A screw cap closes the filler of a drone's spray tank, and this ring has to seal it while staying in the cap whenever the cap is off. The neck's rim is flat, from 88 to 93 mm in diameter. Inside the cap, a recess 99.2 mm across begins 0.2 mm below the roof, and the threaded bore below it is 94 mm. With the cap tight by hand, 1.6 mm remains between roof and rim. A breather in the roof reaches out to 31.4 mm from the centre and must stay clear. The ring meets water, crop chemicals and sunlight-warmed plastic, and is replaced in the field without tools; 300 a year.

The cap turns by hand, so the seal must be soft and need little force. A flat ring of EPDM sheet does this, and a die cuts it without a mould.

At 2 mm thick it is squeezed by 0.4 mm, or 20%, in the 1.6 mm gap. The outside is 98.8 mm: it drops into the 99.2 mm recess with 0.2 mm a side, but is 4.8 mm larger than the threaded bore below. It is folded in by hand and then can't fall out when the cap is taken off.

The bore is 84 mm. That reaches 2 mm inside the neck's mouth, so the whole 2.5 mm wide rim bears on rubber even with the ring off centre, and it stays 10 mm clear of the breather. Both faces are alike, so it can't go in the wrong way up. EPDM suits water-based sprays; oil-based ones would swell it and need another grade.

CAD program (CadQuery, mm):

```python
"""Filler gasket."""

import cadquery as cq

TANK_WALL = 3
FILLER_NECK_D = 98
CAP_PLAY = 0.5
GASKET_T = 2
RIDGE_DEPTH = 2.5
FILLER_MOUTH = FILLER_NECK_D - 2 * (RIDGE_DEPTH + TANK_WALL) + 1


def cap_relief(thread):
    return thread / 2 + CAP_PLAY + 0.1


outer = 2 * cap_relief(FILLER_NECK_D) - 0.4
bore = FILLER_MOUTH - 4

gasket = cq.Workplane("XY").circle(outer / 2).circle(bore / 2).extrude(GASKET_T)

result = gasket
```
